Two parallel 12 mm shafts, 76 mm apart, lie in open saddles, and one piece must hold both down at each end of the frame. That makes 3,000 pieces a year.

Take the point midway between the shafts, level with their tops, as the datum. The saddles' upper faces are 8 mm lower and have M5 threads 26 mm either side of the datum, inboard of the shafts. Along the shafts, moving parts leave 12 mm each way; above, there is 25 mm of room.

Press each shaft down with at least 1 kN. Friction then holds it even if a bush seizes and the full 530 N of the drive pulls on it. The load reverses 50 times a second, and the piece comes off for service.

A plain bar across both shafts does the job of two separate caps. It touches only the shafts, with 8 mm of air above the saddles, so all the screw force goes into the grip.

The bar is 88 mm long and ends level with the shafts' outer sides. It has two 5.5 mm holes, 52 mm apart, for M5 screws. It is 16 mm wide, within the 24 mm between the moving parts.

The screws sit 12 mm inboard of the shafts, so the bar bends. At 1 kN a side the moment is 12 N m. At a hole, 10.5 mm of width by 8 mm of thickness remains, and the stress is 12,000 / 112 = 107 MPa. Steel C45 yields at about 340 MPa, so it carries that with room for a tighter screw, but not for a fully tightened one: at its usual 6 N m an M5 screw pulls about 6 kN, and the bar would bend. Tighten each screw to 2 N m, with thread-locking compound. That gives about 2 kN a side and 214 MPa.

The section is stock flat bar, sawn to length and drilled. No groove is cut for the shafts: saddles and bushes locate them, and a flat face cannot fight that.

The model, in CadQuery:

```python
"""Shaft clamp."""

import cadquery as cq

RAIL_SPAN = 76
CLAMP_SCREWS = [(0, s * (RAIL_SPAN / 2 - 12)) for s in (-1, 1)]
CLAMP_W, CLAMP_T, CLAMP_L = 16, 8, RAIL_SPAN + 12

clamp = (
    cq.Workplane("XY")
    .box(CLAMP_W, CLAMP_L, CLAMP_T, centered=(True, True, False))
    .faces(">Z")
    .workplane()
    .pushPoints(CLAMP_SCREWS)
    .hole(5.5)
)

result = clamp
```
